At the front of a robot's elbow, a hollow shaft turns in a crossed-roller bearing. One ring has to hold that bearing in its housing and carry the shaft's seal. 1,500 are needed a year.

Measured forwards from the housing's flat front face, which is 120 mm across:
- The bearing's outer ring, 80 mm outside and about 65 mm inside, ends 3 mm below the face. It may be up to 0.1 mm narrow and must still be clamped.
- The housing has eight M4 threads on a 104 mm circle.
- The seal is 58 × 72 × 8 mm and must run within 0.05 mm of the shaft's centre.
- A flange on the shaft, 84 mm across, turns from 11 mm outwards. Nothing may touch it.
- The forearm pulls on the bearing with up to 0.5 kN and tilts it with up to 400 N m.
- Outside: dust and oil mist.

A round part with two concentric seats is turned from bar. The load is at most 500 / 8 + 4 × 400 / (8 × 0.104) = about 2 kN a screw, which an M4 carries, so 6061-T6 aluminium is enough.

A spigot of 79.9 mm enters the 80 mm bearing bore and centres the ring. With 0.1 mm of play, the seal lies at most 0.05 mm off centre. The spigot is 3.2 mm long for a depth of 3 mm. The flange therefore stands 0.2 mm clear of the housing, and the screws press on the bearing even if its ring is 0.1 mm narrow.

The bore behind the seal is 68 mm, so the spigot touches only the bearing's outer ring. The seal sits in a 72 mm bore, 8 mm deep, against that step.

The flange is 118 mm across, just inside the housing's face, and ends 10 mm out, 1 mm short of the turning flange. Eight counterbores, 5 mm deep, sink the M4 heads below the front face.

The part in CadQuery (millimetres):

```python
"""Nose ring. z points forwards, and the housing's front face is at z = 218."""

import cadquery as cq

CLEAR = {3: 3.4, 4: 4.5, 5: 5.5, 6: 6.6, 8: 9, 10: 11, 12: 13.5, 16: 18}  # ISO 273
LEAD_IN = 0.5  # chamfer of seats, spigots and shaft ends
CLAMP_GAP = 0.2  # a crossed roller bearing's clamps stand this clear, and so press on rings that are up to 0.1 narrow
RING_FIT = 0.1  # the play of the spigot or collar of an outer clamp, which centres its seal within 0.05
NOSE_END = 218
ROLL_BEARING = (50, 80, 13)
ROLL_BEARING_AT = 202
ROLL_BEARING_END = ROLL_BEARING_AT + ROLL_BEARING[2]
NOSE_RING_PCD = 104

spigot = (ROLL_BEARING[1] - RING_FIT) / 2
shoulder = NOSE_END + CLAMP_GAP
rim = 118 / 2
front = 228
bore = 68 / 2
seat = 72 / 2
seat_floor = 220

# (r, z) up the outside and back down the bore, with a chamfer on each corner that stands out
profile = [
    (spigot - LEAD_IN, ROLL_BEARING_END),
    (spigot, ROLL_BEARING_END + LEAD_IN),
    (spigot, shoulder),
    (rim - LEAD_IN, shoulder),
    (rim, shoulder + LEAD_IN),
    (rim, front - LEAD_IN),
    (rim - LEAD_IN, front),
    (seat + LEAD_IN, front),
    (seat, front - LEAD_IN),
    (seat, seat_floor),
    (bore + LEAD_IN, seat_floor),
    (bore, seat_floor - LEAD_IN),
    (bore, ROLL_BEARING_END + LEAD_IN),
    (bore + LEAD_IN, ROLL_BEARING_END),
]

piece = cq.Workplane("XZ").polyline(profile).close().revolve(360, (0, 0), (0, 1))

# screws, with their heads sunk in the front face
result = (
    piece.copyWorkplane(cq.Workplane("XY", origin=(0, 0, front)))
    .polarArray(NOSE_RING_PCD / 2, 22.5, 360, 8)
    .cboreHole(CLEAR[4], 8, 5)
)
```
